The back of a robot's elbow opens for service and is also where the tool's lines come out. With the elbow axis as datum, the opening's flat seat lies 56 mm behind it, plus 1 mm for a seal; it spans about 108 mm across and runs from 53 mm below the axis to 86 mm above. A motor about 36 mm across, centred 17 mm below the axis, reaches 65 mm behind it. The piece carries one M16 × 1.5 socket, whose angled plug is 15 mm across and stands 32 mm off its face, and two M10 × 1 air elbows 15 mm high. All of this swings past a surface 134 mm from the axis. Expect coolant splashes; 300 a year.

What decides the shape is the swing: plug and cover must pass the surface 134 mm away. I put the port face 85 mm behind the axis and the socket 29 mm above it. The plug's far corner then sweeps √(117² + 36.5²) = 123 mm, which leaves 11 mm. The air ports sit side by side above the socket, 50 mm up.

The shell follows the elbow's rounded body and the round tube above it, so it is a sand casting in A356 with a 3.5 mm wall. That wall is too thin for port threads. Behind the port face it thickens to 7 mm, enough for more than four turns of M16 × 1.5. The face itself is milled flat, so the fittings' O-rings seal.

The rim is milled at 57 mm, to leave room for the seal. Four M4 screws, two low and two high, draw it down through 4.5 mm lugs in open notches.

CAD program (build123d, mm):

```python
"""Elbow cover."""

from functools import cache
from math import cos, radians, sin, tan
from typing import NamedTuple
from build123d import *

def both(spots):
    return [(way * u, v) for u, v in spots for way in (1, -1)]


ELBOW_OFFSET = 40
COVER_WALL = 3.5
STOCK = 2
DRAFT = 2
LEAD = 0.5
SEAM_GAP = 1
PITCH = {3: 0.5, 4: 0.7, 5: 0.8, 6: 1, 8: 1.25, 10: 1.5}
CLEAR = {3: 3.4, 4: 4.5, 5: 5.5, 6: 6.6, 8: 9, 10: 11, 12: 13.5}
COVER_LUG = 4.5
ELBOW_HALF = 55
ELBOW_NOSE = 103
ELBOW_SEAM = 56
ELBOW_ROWS = [(-44, -56, 0, 14, 1.5), (53, -56, 0, 12, 1.8), (74, -35, 88, 12, 1.8), (74, 4, 96, 14, 1.5), (10, 58, 180, 16, 1.2), (-44, 44, 205, 22, 1.2), (-78, -8, 270, 28, 1)]
ELBOW_TUBE = [(-84, 0, 0), (-84, 44, 22), (25, 51, 300), (ELBOW_NOSE + 5, 48, 0), (ELBOW_NOSE + 5, 0, 0)]  # x, radius about the tube's own axis (J4), corner radius
ELBOW_COVER_SCREWS = both([(46, -46), (27, 76)])
USER_PORT, AIR_PORTS = (0, 29), both([(10, 50)])
PORT_THREADS = {"user": (16, 1.5), "air": (10, 1)}
NEAR, FAR, UP, DOWN, FRONT, BACK = "-Y", "+Y", "+Z", "-Z", "+X", "-X"
WAYS = {NEAR: (0, -1, 0), FAR: (0, 1, 0), UP: (0, 0, 1), DOWN: (0, 0, -1), FRONT: (1, 0, 0), BACK: (-1, 0, 0)}


def point(side, spot, level):
    u, v = spot
    return Vector(*{"X": (0, u, v), "Y": (u, 0, v), "Z": (u, v, 0)}[side[1]]) + Vector(WAYS[side]) * level


def plane(side, spot=(0, 0), level=0):
    return Plane(point(side, spot, level), x_dir=(0, 1, 0) if side[1] == "X" else (1, 0, 0), z_dir=WAYS[side])


def at(side, spots, level):
    return [plane(side, spot, level).location for spot in spots]


def eased(outline):
    """An outline of points (radius, z) or (radius, z, chamfer), with its chamfers drawn."""
    points = []
    for before, (r, z, *size), after in zip(outline[-1:] + outline[:-1], outline, outline[1:] + outline[:1]):
        steps = [(Vector(other[:2]) - Vector(r, z)).normalized() * size[0] for other in (before, after)] if size else [Vector()]
        points += [(r + step.X, z + step.Y) for step in steps]
    return points


def turned(outline):
    """A solid of revolution about z."""
    with BuildPart() as part:
        with BuildSketch(Plane.XZ):
            Polygon(*eased(outline), align=None)
        revolve(axis=Axis.Z)
    return part.part


def boss(side, spot, d, low, high, draft=0):
    top = d / 2 - (high - low) * tan(radians(draft))
    return plane(side, spot).location * turned([(0, low), (d / 2, low), (top, high), (0, high)])


def slab(side, first, second, low, high, corner=0):
    """A block between two corners and two levels."""
    middle, size = [(a + b) / 2 for a, b in zip(first, second)], [abs(a - b) for a, b in zip(first, second)]
    with BuildPart() as part:
        with BuildSketch(plane(side, middle, low)):
            RectangleRounded(*size, corner) if corner else Rectangle(*size)
        extrude(amount=high - low)
    return part.part


def bar(side, first, second, d, low, high, draft=0):
    """A block with round ends, from one spot to another."""
    flat = plane(side, level=low)
    a, b = (flat.to_local_coords(point(side, spot, low)) for spot in (first, second))
    with BuildPart() as part:
        with BuildSketch(flat):
            SlotCenterPoint((a + b) / 2, b, d)
        extrude(amount=high - low, taper=draft)
    return part.part


class Seat(NamedTuple):
    """A round pocket, bore or spot face. open: the hole that is there already. fit: it is finished to H7, and gets a lead-in.
    in_line: it is finished from the opposite side, together with the bore that it must line up with. lead: the chamfer, larger where an O-ring lies in it. island: a boss that is left in its middle."""

    name: str
    side: str
    spots: list
    d: float
    top: float
    floor: float
    open: float = 0
    fit: bool = False
    in_line: bool = False
    lead: float = LEAD
    island: float = 0

    def solids(self):
        r = self.d / 2
        mouth = [(r, self.top - self.lead), (r + self.lead + 0.2, self.top + 0.2)] if self.fit else [(r, self.top)]
        tool = turned([(self.island / 2, self.floor), (r, self.floor), *mouth, (self.island / 2, mouth[-1][1])])
        return [place * tool for place in at(self.side, self.spots, 0)]


class Land(NamedTuple):
    """A flat between two corners. corner: the radius of a pocket's corners; without one the cutter runs out lengthwise, or crosswise. cored: a window that is cast under size."""

    name: str
    side: str
    first: tuple
    second: tuple
    top: float
    floor: float
    corner: float = 0
    crosswise: bool = False
    cored: bool = False

    def solids(self):
        return [slab(self.side, self.first, self.second, self.floor, self.top, self.corner)]


class Holes(NamedTuple):
    """Holes of kind "drill", "tap" or "ream". Under a blind thread or dowel the drill goes on."""

    name: str
    side: str
    spots: list
    d: float
    top: float
    floor: float
    kind: str = "drill"
    blind: bool = False
    pitch: float = None

    @property
    def lead(self):
        return self.pitch or PITCH[self.d]

    @property
    def drill(self):
        return round(self.d - self.lead, 2) if self.kind == "tap" else round(self.d - 0.2 * (self.kind == "ream"), 1)

    @property
    def drilled_to(self):
        return self.floor - self.blind * (2 * self.lead if self.kind == "tap" else 1)

    def solids(self):
        r, core = self.d / 2, self.drill / 2
        end = [(0, self.drilled_to - core * tan(radians(20))), (core, self.drilled_to), (core, self.floor)] if self.blind else [(0, self.floor)]
        tool = turned([*end, (r, self.floor), (r, self.top), (0, self.top)])
        return [place * tool for place in at(self.side, self.spots, 0)]


class Notches(NamedTuple):
    """Straight slots, each from its first spot to its second."""

    name: str
    side: str
    runs: list
    d: float
    top: float
    floor: float

    def solids(self):
        return [bar(self.side, *run, self.d, self.floor, self.top) for run in self.runs]


def machined(blank, features):
    with BuildPart() as part:
        add(blank)
        for feature in features:
            add(feature.solids(), mode=Mode.SUBTRACT)
    return part.part


def spans(rows, insets, y):
    """The closed outline through the rows, moved inward and laid at y, as cubic spans."""
    nodes = [(Vector(x, y, z) + Vector(-sin(radians(h)), 0, cos(radians(h))) * inset, Vector(cos(radians(h)), 0, sin(radians(h)))) for (x, z, h, *_), inset in zip(rows, insets)]
    out = []
    for (a, u), (b, v) in zip(nodes, nodes[1:] + nodes[:1]):
        handle = (b - a).length / 3 / cos(radians(u.get_angle(v)) / 4) ** 2
        out.append([a, a + u * handle, b - v * handle, b])
    return out


def pillow(rows, half, wall=0, start=0):
    """A body with the rows' outline at y = start, which rises with draft and rounds over into a flat at y = half.
    From start = 0 it has both halves. With a wall it is the room inside."""
    top = half - wall
    lean = wall + (top - start) * tan(radians(DRAFT))
    nets = [spans(rows, [wall] * len(rows), start), spans(rows, [lean] * len(rows), top), spans(rows, [max(row[3], lean + 1) for row in rows], top)]
    fullness = [(a[4], a[4], b[4], b[4]) for a, b in zip(rows, rows[1:] + rows[:1])]
    faces = [Face.make_bezier_surface([net[k] for net in nets], [[1] * 4, list(full), [1] * 4]) for k, full in enumerate(fullness)]
    rim, crown = (Face(Wire([Edge.make_bezier(*span) for span in net])) for net in (nets[0], nets[2]))
    faces.append(crown)
    return Solid(Shell(faces + ([rim] if start else [face.mirror(Plane.XZ) for face in faces])))


def spindle(rows, wall=0):
    """A body of revolution about x, from rows (x, radius, corner radius). With a wall it is the room inside, open at the front."""
    points = [(x + wall * (k < 2), r and r - wall) for k, (x, r, _) in enumerate(rows)]
    with BuildPart() as part:
        with BuildSketch() as outline:
            Polygon(*points, align=None)
            for spot, (_, _, corner) in zip(points, rows):
                if corner:
                    fillet(outline.vertices().sort_by_distance((*spot, 0))[0], corner - wall)
        revolve(axis=Axis.X)
    return part.part


def outward(body, side, level):
    """What lies beyond a level."""
    return body & slab(side, (-900, -900), (900, 900), level, 900)


def rim_of(cover, side):
    return cover.faces().sort_by(Axis((0, 0, 0), WAYS[side]))[0]


def seam_screws(body, side, level, near, m, margin=3.8):
    """The screws of a cover: each stands just inside the seam's outline, nearest to a given spot, with its notch running outward.
    A third number sets it deeper, where the cover runs out flat, or further out, where the rim is narrow."""
    outline = rim_of(outward(body, side, level), side).outer_wire()
    middle, runs = outline.bounding_box().center(), []
    for u, v, *deeper in near:
        spot = u, v
        edge = outline.edges().sort_by_distance(point(side, spot, level))[0]
        on = edge.closest_points(point(side, spot, level))[0]
        out = edge.tangent_at(on).cross(Vector(WAYS[side]))
        out *= 1 if out.dot(on - middle) > 0 else -1
        runs.append([tuple(round(c, 1) for c, axis in zip(on + out * reach, "XYZ") if axis != side[1]) for reach in (-CLEAR[m] / 2 - margin - sum(deeper), m + 2)])
    return runs


def blended(first, second, radius):
    """Two bodies as one, with a fillet where they meet."""
    body = first.fuse(second).solid()
    return body.fillet(radius, new_edges(first, second, combined=body))


J4_AT = (0, ELBOW_OFFSET)


@cache
def elbow_skin(wall=0):
    body, tube = pillow(ELBOW_ROWS, ELBOW_HALF, wall), Pos(0, 0, ELBOW_OFFSET) * Rot(-90, 0, 0) * spindle(ELBOW_TUBE, wall)
    return body.fuse(tube).solid() if wall else blended(body, tube, 8)


@cache
def elbow_cover_runs():
    return seam_screws(elbow_skin(), BACK, ELBOW_SEAM + SEAM_GAP, ELBOW_COVER_SCREWS, 4, 4.6)


def cover_mould(skin, room, side, seam, runs, m):
    """A cover as cast: its outside with stock on the rim, and its room, which leaves a lug at each screw."""
    return skin, room.cut(*(bar(side, *run, CLEAR[m] + 7.5, seam - 5, seam + 40, -DRAFT) for run in runs))


def hollowed(outside, room):
    return outside.cut(room)


def cover_features(side, seam, runs, m, first, second):
    rim, other = seam + SEAM_GAP, {NEAR: FAR, FAR: NEAR, BACK: FRONT}[side]
    return [
        Land("rim", other, first, second, STOCK + 0.5 - rim, -rim),
        Holes("screw holes", other, [run[0] for run in runs], CLEAR[m], 0.2 - rim, -rim - COVER_LUG - 0.5),
        Notches("screw notches", side, runs, 2 * m, rim + (27 if m == 4 else 22), rim + COVER_LUG),
    ]


ELBOW_BACK = -ELBOW_TUBE[0][0]


@cache
def elbow_cover_casting():
    skin = outward(elbow_skin(), BACK, ELBOW_SEAM + SEAM_GAP - STOCK).fuse(boss(BACK, J4_AT, 46, ELBOW_BACK - 3, ELBOW_BACK + STOCK + 1, 8))
    room = elbow_skin(COVER_WALL).cut(boss(BACK, J4_AT, 46, ELBOW_BACK - 6, ELBOW_BACK, -8))
    return cover_mould(skin, room, BACK, ELBOW_SEAM, elbow_cover_runs(), 4)


def elbow_cover_features():
    face = ELBOW_BACK + 1
    ports = [Holes(f"{kind} port", BACK, spots, PORT_THREADS[kind][0], face + 0.2, face - 7.2, "tap", pitch=PORT_THREADS[kind][1]) for kind, spots in (("user", [USER_PORT]), ("air", AIR_PORTS))]
    return [*cover_features(BACK, ELBOW_SEAM, elbow_cover_runs(), 4, (-60, -62), (60, 92)), Seat("face for the ports", BACK, [J4_AT], 50, face + STOCK + 0.5, face), *ports]


@cache
def make_elbow_cover():
    return machined(hollowed(*elbow_cover_casting()), elbow_cover_features())


result = make_elbow_cover()
```
